A servo motor's shaft carries its pulley, rotor, brake and encoder, turns at 3,000 rpm and passes on 11.2 N m at peak; 6,000 are needed a year. Counted rearward from the mounting face, it needs a plain end 19 h6 from -35 to 0 with an M6 centre thread, a floating bearing of 20 mm bore from 3.5 to 15.5 mm, rotor hubs of 24 mm bore from 23 to 93 mm with a 4 mm keyway from 28 to 88 mm, a brake hub of 20 mm bore with a 6 mm keyway from 106 to 120 mm, a bearing of 15 mm bore from 142 to 153 mm that fixes it both ways, and an encoder hub of 8 mm bore from 157 to 168 mm, held by an M4 screw. A belt pulls across it with 350 N at -16.5 mm and pushes 70 N rearward.

The bores set the diameters, and stress is low. The worst section in bending is the 19.5 mm grinding relief under the front bearing's rear edge: 8.8 N m / 728 mm³ = 12 MPa. Plain C45 is enough, turned from bar, with the seats ground between centres.

The diameters fall away from a 27 mm collar at 93 to 104 mm, so everything slides on from its own end. The rotor hubs stop against the collar, and a circlip holds them in front. The rear bearing sits between a shoulder at 142 mm and another circlip, which fixes the shaft both ways.

Bearing seats are 0.01 mm over size for a press fit, and the hub seats 0.02 mm under. Every ground seat has a relief 2 mm wide beside its shoulder, so the wheel can run out.

Both key seats lie on the same side. Each end has a tapped hole, M6 in front and M4 behind. Each opens in a 60° centre cone, 9.6 mm wide at the mouth of the M6 and 6 mm at that of the M4, because a plain 0.2 mm countersink at 90° would give the grinder's centres no seat. The smaller cone is 1.7 mm deep. The encoder's screw reaches 7 mm into the shaft, so 5.3 mm of thread still hold it.

CAD program (CadQuery, mm):

```python
"""Shaft."""

from math import radians, tan
import cadquery as cq

LEAD = 0.5  # length of the seats' lead-in chamfers

PITCH = {2.5: 0.45, 3: 0.5, 4: 0.7, 6: 1}  # ISO 261 coarse threads
STACK_Y, SHEETS, SHEET_T = 28, 120, 0.5
STACK_L = SHEETS * SHEET_T
STACK_END_Y = STACK_Y + STACK_L
YOKE_BORE = 24
ROW_L = STACK_L / 2
BALANCE_T = 5
FRONT_BEARING, FRONT_BEARING_Y = (20, 42, 12, 27, 6.35), 3.5  # 6004, floating in an H7 seat
REAR_BEARING, SHIELD_Y = (15, 35, 11, 21.4, 6), 142  # 6202, fixes the shaft both ways
SHAFT_D, SHAFT_OUT = 19, 35
BEARING_FIT = 0.01
SLIP_FIT = 0.02
COLLAR_D, BRAKE_BORE, STUB_D = 27, 20, 8  # the bearings abut on faces of 23.5 and 19.5, and ask for 23.2 and 19.2
COLLAR_END_Y = 104
STUB_Y = 157
SHAFT_END_Y = 168
COLLAR_Y = STACK_END_Y + BALANCE_T
RELIEF_W, RELIEF_DEPTH = 2, 0.25
SHAFT_CLIP_D, SHAFT_CLIP_T, CLIP_PLAY = 14.3, 1, 0.1  # DIN 471 15 x 1
YOKE_CLIP_D, YOKE_CLIP_T = 22.9, 1.2  # DIN 471 24 x 1.2
YOKE_CLIP_Y = STACK_Y - BALANCE_T - YOKE_CLIP_T
SHAFT_CLIP_Y = SHIELD_Y + REAR_BEARING[2]
BRAKE_KEY, YOKE_KEY = (6, 14, 6.5, 113), (4, 32, 9.5, STACK_Y + ROW_L)
NOSE_THREAD_L, STUB_THREAD_L = 16, 9  # counted from the end faces
NOSE_CENTRE_D, STUB_CENTRE_D = 9.6, 6  # mouths of the 60 degree cones in which the grinder's centres run


def lean(height, angle):
    return height * tan(radians(angle))


def half_section(*points):
    """The outline (radius, z) of a body of revolution."""
    return cq.Workplane("XZ").polyline(points).close()


def drilled_depth(size, length):
    return length + 3 * PITCH[size]


def tapped_hole(size, length, mouth):
    """A blind tapped hole that runs down from z = 0, with its 60 degree centre cone and drill point."""
    r, core, deep = size / 2, (size - PITCH[size]) / 2, drilled_depth(size, length)
    return half_section(
        (0, 0),
        (mouth / 2, 0),
        (r, -lean(mouth / 2 - r, 60)),
        (r, -length),
        (core, -length),
        (core, -deep),
        (0, -deep - lean(core, 20)),
    ).revolve(360, (0, 0), (0, 1))


SHAFT_STEPS = [
    (SHAFT_D, -SHAFT_OUT, 0, True),
    (FRONT_BEARING[0] + BEARING_FIT, 0, FRONT_BEARING_Y + FRONT_BEARING[2], True),
    (YOKE_BORE - SLIP_FIT, FRONT_BEARING_Y + FRONT_BEARING[2], COLLAR_Y, True),
    (COLLAR_D, COLLAR_Y, COLLAR_END_Y, False),
    (BRAKE_BORE - SLIP_FIT, COLLAR_END_Y, SHIELD_Y, True),
    (REAR_BEARING[0] + BEARING_FIT, SHIELD_Y, STUB_Y, True),
    (STUB_D - SLIP_FIT, STUB_Y, SHAFT_END_Y, True),
]
SHAFT_CLIPS = [(YOKE_CLIP_D, YOKE_CLIP_Y - CLIP_PLAY, YOKE_CLIP_T + CLIP_PLAY), (SHAFT_CLIP_D, SHAFT_CLIP_Y, SHAFT_CLIP_T + CLIP_PLAY)]
SHAFT_RELIEFS = [(round(d) - 2 * RELIEF_DEPTH, end - RELIEF_W if end <= COLLAR_Y else start) for d, start, end, ground in SHAFT_STEPS if ground]

outline = []
for d, start, end, _ in SHAFT_STEPS:
    r = d / 2
    if end <= COLLAR_Y:
        outline += [(r - LEAD / 2, start), (r, start + LEAD), (r, end)]
    elif start >= COLLAR_END_Y:
        outline += [(r, start), (r, end - LEAD), (r - LEAD / 2, end)]
    else:
        outline += [(r, start), (r, end)]

shaft = half_section((0, -SHAFT_OUT), *outline, (0, SHAFT_END_Y)).revolve(360, (0, 0), (0, 1))
for d, start, width in [*[(d, start, RELIEF_W) for d, start in SHAFT_RELIEFS], *SHAFT_CLIPS]:
    groove = half_section((d / 2, start), (COLLAR_D, start), (COLLAR_D, start + width), (d / 2, start + width))
    shaft = shaft.cut(groove.revolve(360, (0, 0), (0, 1)))
for width, length, floor, y in (YOKE_KEY, BRAKE_KEY):
    shaft = shaft.cut(cq.Workplane("YZ").workplane(offset=floor).center(0, y).slot2D(length, width, 90).extrude(width))

nose, stub = tapped_hole(6, NOSE_THREAD_L, NOSE_CENTRE_D), tapped_hole(4, STUB_THREAD_L, STUB_CENTRE_D)
shaft = shaft.cut(nose.rotate((0, 0, 0), (1, 0, 0), 180).translate((0, 0, -SHAFT_OUT)))
shaft = shaft.cut(stub.translate((0, 0, SHAFT_END_Y)))

result = shaft
```
